At the rear of a robot joint's motor shaft, this part carries a ring magnet for the motor's angle sensor. It also steadies a thin rod that turns slowly inside the fast shaft.

All positions are from the shaft's shoulder, rearward.

- Shaft end: 5.03 mm across, 2 mm long.
- Ring magnet: 10 × 16 × 2.5 mm, 14 poles, rear face at 7.6 mm. Its bore is sold within 0.1 mm.
- Rod: 3.17 mm across, reaches to 7.7 mm, with a second magnet in its end. It runs in a ball bearing, 3.175 × 6.35 × 2.38 mm.
- Fixed bore around it: 13 mm up to 1.2 mm, then 16.5 mm.
- Neither magnet's field may be bent or shorted.
- 4,200 rpm, negligible torque, 1,500 a year.

Two magnets with separate sensors share this spot, so the holder must be invisible to them. Aluminium is, and 7075 holds a press fit well in a small part.

The jobs are stacked along the axis. First a 5 mm bore is pressed on the shaft end. At 2.3 mm, just behind the shaft, a 6.37 mm seat begins for the rod's bearing. Its shoulder touches only the outer ring. The 0.02 mm of play takes retaining compound, since pressing would squeeze so small a bearing. Behind it the bore opens to 7.5 mm and stays clear of the rod.

The ring magnet sits on a 9.88 mm spigot against a shoulder at 5.1 mm. That is 0.12 mm under its nominal bore, so every magnet as sold goes on, with epoxy in the gap. The body is 12 mm across and turns with 0.5 mm to the fixed bore.

All three seats are turned in one chucking, so that they run true to each other, and the rod's magnet with them. The ring magnet needs more: with a bore of 10.1 mm, the widest sold, it can sit 0.11 mm off the axis. A fixture must centre it by its rim, true to the 5 mm bore, while the epoxy sets.

The model, in build123d:

```python
"""Magnet holder."""

import math
from collections import namedtuple
from build123d import *

Bearing = namedtuple("Bearing", "bore outside width")
SLIP = 0.02  # on the bore of the bearing's seat, for retaining compound
MAGNET_PLAY = 0.12  # off a ring magnet's seat, for epoxy: its bore is sold within 0.1
EDGE = 0.15
LEAD = 0.3
ROD_BEARING = Bearing(3.175, 6.35, 2.38)  # R144, 1/8 x 1/4 x 3/32 inch
Z_HOLDER = 50.8
Z_RING_FACE = 58.4
Z_ROD_BEARING = 53.1
ROTOR_MAGNET = (10, 16, 2.5)
HOLDER_D, HOLDER_BORE, HOLDER_ROOM = 12, 5, 7.5
HOLDER_L = Z_RING_FACE - Z_HOLDER
HOLDER_SEAT, HOLDER_SHOULDER = HOLDER_L - ROTOR_MAGNET[2], Z_ROD_BEARING - Z_HOLDER
HOLDER_FLOOR = HOLDER_SHOULDER + ROD_BEARING.width
HOLDER_OUTSIDE = [(HOLDER_D, 0, EDGE), (HOLDER_D, HOLDER_SEAT, EDGE), (ROTOR_MAGNET[0] - MAGNET_PLAY, HOLDER_SEAT), (ROTOR_MAGNET[0] - MAGNET_PLAY, HOLDER_L, LEAD)]
HOLDER_INSIDE = [(HOLDER_BORE, 0, 0.2), (HOLDER_BORE, HOLDER_SHOULDER), (ROD_BEARING.outside + SLIP, HOLDER_SHOULDER), (ROD_BEARING.outside + SLIP, HOLDER_FLOOR, 0.2),
                 (HOLDER_ROOM, HOLDER_FLOOR), (HOLDER_ROOM, HOLDER_L, EDGE)]


def chamfered(corners):
    """The closed run of (diameter, z) through these corners, with their chamfers cut."""
    run = []
    for before, corner, after in zip([corners[-1], *corners], corners, [*corners[1:], corners[0]]):
        size = corner[2] if len(corner) > 2 else 0
        for other in (before, after) if size else ():
            share = size / math.hypot((other[0] - corner[0]) / 2, other[1] - corner[1])
            run.append((corner[0] + (other[0] - corner[0]) * share, corner[1] + (other[1] - corner[1]) * share))
        if not size:
            run.append(corner[:2])
    return run


def section(outside, inside=None):
    """Half the section of a turned piece; outside and inside both run from front to rear."""
    inside = inside or [(0, outside[0][1]), (0, outside[-1][1])]
    with BuildSketch(Plane.XZ) as half:
        with BuildLine():
            Polyline([(d / 2, z) for d, z in chamfered(outside + inside[::-1])], close=True)
        make_face()
    return half.sketch


with BuildPart() as holder:
    revolve(section(HOLDER_OUTSIDE, HOLDER_INSIDE), Axis.Z)

result = holder.part
```
